This part holds the right-hand welding needle and brings current to it from a copper block.

Datum: the plane midway between both needles (x = 0), the block's front face (y = 0, forward positive) and the M5 fixing screw's axis (z = 0), which is at x = 28 mm. The block's face covers x = 8 to 42, z = −9.5 to +9.5. A fixed arm overhangs it by 7 mm, with its underside at z = 9.5.

The needle is 3 mm in diameter, upright, with its axis at y = 10.25 and its tip at z = −34.5. At the closest setting it stands at x = 2.5, and it must adjust outward by at least 5 mm. A 0.5 mm insulating leaf covers the inner side from x = 0. A separate jaw clamps the needle with two M3 screws at x = 6.5, z = ±5.

The needle is pushed up with 61 N and carries pulses of 2,000 A held for 10 ms, or of 8,000 A at the peak. The operator must see the tip. 200 a year.

Current and position decide this part. Brass conducts well enough over a short path, machines cleanly and holds M3 threads. I mill it 10 mm thick, with its back flat against the copper block.

A slot 5.5 mm wide lets the holder move outward by 6 mm on its M5 screw. The upward push acts 25.5 mm from that screw and tries to turn the holder with 61 × 25.5 = 1.6 Nm. Its flat top edge lies under the arm, so it can't turn and stays square as it is shifted.

The needle lies in a groove 1.25 mm deep, over the full 36 mm height. A nose carries the groove down to 8 mm above the tip, so little of the needle is unsupported. The nose narrows to 4 mm at its end, which keeps the weld in view. Two M3 threads run through beside the groove for the jaw.

The part in OpenSCAD (millimetres):

```openscad
/*
Right needle holder.

The solid's origin is the middle of the underside of the room it takes, level with the nose's end, and y runs backward.
From the brief's datum that is x = 21.25, y = 5 (forward), z = -26.5.
The sizes below are places in the whole machine: there the copper block's front face is y = 292 and the M5 screw's axis z = 831.5.
*/

$fn = 96;
eps = 0.01;

CLEARANCE = 5.5;  // ISO 273 medium, M5

// Blocks are [low corner, high corner]
ELECTRODE_BLOCK = [[8, 292, 822], [42, 324, 841]];
HOLDER = [[0.5, ELECTRODE_BLOCK[0].y - 10, 805],
          [ELECTRODE_BLOCK[1].x, ELECTRODE_BLOCK[0].y, ELECTRODE_BLOCK[1].z]];
HOLDER_SIZE = HOLDER[1] - HOLDER[0];
HOLDER_MID = (ELECTRODE_BLOCK[0].z + ELECTRODE_BLOCK[1].z) / 2;
HOLDER_NOSE = [4.5, 13];
HOLDER_NOSE_R = 4;
HOLDER_SCREW_X = 28;
HOLDER_SHIFT = 6;
NEEDLE_D = 3;
NEEDLE_X = 2.5;
GROOVE = 1.25;
NEEDLE_Y = HOLDER[0].y + GROOVE - NEEDLE_D / 2;
CLAMP_SCREW_D = 3;
CLAMP_SCREW_X = 6.5;
CLAMP_SCREWS_Z = [HOLDER_MID - 5, HOLDER_MID + 5];

origin = [(HOLDER[0].x + HOLDER[1].x) / 2, (HOLDER[0].y + HOLDER[1].y) / 2, HOLDER[0].z];

rim = [[HOLDER[0].x, HOLDER[0].z],
       [HOLDER_NOSE[0], HOLDER[0].z],
       [HOLDER_NOSE[1], ELECTRODE_BLOCK[0].z],
       [HOLDER[1].x, ELECTRODE_BLOCK[0].z],
       [HOLDER[1].x, HOLDER[1].z],
       [HOLDER[0].x, HOLDER[1].z]];

module slot(length, d) {
    hull()
        for (x = [-length / 2, length / 2])
            translate([x, 0]) circle(d = d);
}

module profile() {
    difference() {
        offset(r = -HOLDER_NOSE_R) offset(delta = HOLDER_NOSE_R) polygon(rim);
        translate([HOLDER_SCREW_X - HOLDER_SHIFT / 2, HOLDER_MID])  // sets the gap between the needles
            slot(HOLDER_SHIFT, CLEARANCE);
    }
}

module needle_groove() {
    translate([NEEDLE_X, NEEDLE_Y, HOLDER[0].z - eps])
        cylinder(d = NEEDLE_D, h = HOLDER_SIZE.z + 2 * eps);
}

module holder_holes() {
    for (z = CLAMP_SCREWS_Z)
        translate([CLAMP_SCREW_X, HOLDER[0].y - eps, z])
            rotate([-90, 0, 0])
                cylinder(d = CLAMP_SCREW_D, h = HOLDER_SIZE.y + 2 * eps);
}

translate(-origin)
    difference() {
        translate([0, HOLDER[1].y, 0])
            rotate([90, 0, 0])
                linear_extrude(height = HOLDER_SIZE.y) profile();
        needle_groove();
        holder_holes();
    }
```
